Design the flexible ring that hangs a 0.6 kg plate inside a wafer polishing head and keeps two air zones apart.

Its inner edge is clamped on the plate from 79 to 84 mm radius, its outer edge on a fixed ring from 93.5 to 97.5 mm. Both clamps leave a 1.0 mm gap, with a groove 3.6 mm wide and 2.4 mm deep, measured from the gap's upper face, open upward, at 79 and at 97.5 mm. The outer clamping face is 6 mm above the inner one.

From there the plate moves 2.5 mm up and 1.5 mm down, and may tip a little. The zones differ by up to 38 kPa either way. Below the plate, another rubber wall divides the same zones at 88.6 mm radius; pressure must not push the plate up or down much. Clean air and vacuum, 20 to 60 °C, 400 pieces a year.

Pressure decides the shape. If this ring divides the zones at the same radius as the wall below, the forces on the plate nearly cancel. So the web goes out level from the inner clamp, rises at 88.6 mm, and goes out level again to the outer clamp.

The rise takes up the 6 mm between the clamps, and its two bends, drawn with 2.5 mm radii, open and close as the plate moves. A flat web across the 9.5 mm gap would have to stretch instead.

The wall is 1.2 mm everywhere, so it cures evenly and is squeezed 17% in the 1.0 mm gaps. Round beads of 3 mm are squeezed 20% in their grooves and keep the edges from pulling out.

I choose EPDM, compression moulded: at 400 a year a simple tool is enough. The shape has no undercut, so the mould simply opens along the axis.

CAD program (OpenSCAD, mm):

```openscad
// Plate diaphragm.

$fn = 96;

WEB_T = 1.2;  // EPDM walls, free and in the plate's clamps
WEB_GAP = 1;
BEAD_D = 3;
BEAD_DEPTH = 2.4;
BEAD_Z = BEAD_DEPTH - BEAD_D / 2;
WEAR_T = 4.8;
GLUE = 0.2;
BACKING_T = 11;
EDGE_T = 5;
MEMBRANE_Z = 0.8;
PLATE_T = 6;
LOWER_T = 6;
RING_WEAR = 1;  // wear allowed on the head's retaining ring, not on this part; the plate hangs this far above the rubber that presses the wafer
BACKING_Z = WEAR_T + GLUE;
EDGE_Z = BACKING_Z + BACKING_T;
BASE_Z = EDGE_Z + EDGE_T;
MEMBRANE_BACK_Z = MEMBRANE_Z + WEB_T;
PLATE_Z = MEMBRANE_BACK_Z + RING_WEAR;
LOWER_Z = PLATE_Z + PLATE_T;
UPPER_Z = LOWER_Z + LOWER_T;
PLATE_R = 88;
HANGER_BEAD_R = [79, 97.5];
BEND_R = 2.5;  // at the wall's middle line

HANGER_BEADS = [[HANGER_BEAD_R[0], -BEAD_Z], [HANGER_BEAD_R[1], BASE_Z - UPPER_Z - BEAD_Z]];

function arc(centre, r, from, to, steps = 24) =
    [for (i = [0:steps]) let (a = from + (to - from) * i / steps) centre + r * [cos(a), sin(a)]];

// The wall's middle line in (r, z), shifted sideways by d: outwards and down
function bent_line(d) =
    let (r = PLATE_R + WEB_T / 2, low = -WEB_GAP / 2, high = BASE_Z - UPPER_Z - WEB_GAP / 2)
    concat(
        [[HANGER_BEAD_R[0], low - d]],
        arc([r - BEND_R, low + BEND_R], BEND_R + d, -90, 0),
        arc([r + BEND_R, high - BEND_R], BEND_R - d, 180, 90),
        [[HANGER_BEAD_R[1], high - d]]
    );

// The section of a rubber wall about its middle line.
module wall(thickness) {
    inner = bent_line(-thickness / 2);
    polygon(concat(
        bent_line(thickness / 2),
        [for (i = [len(inner) - 1:-1:0]) inner[i]]
    ));
}

module moulded(beads, bead_d = BEAD_D) {
    rotate_extrude($fn = 360) {
        children();
        for (bead = beads)
            translate(bead) circle(d = bead_d);
    }
}

// Carries the plate, and parts the centre zone from the edge zone;
// rises at the radius of the rubber wall that divides the same zones below, so that zone pressures hardly load the plate.
// z = 0 is the upper face of the inner clamp's gap.
moulded(HANGER_BEADS) wall(WEB_T);
```
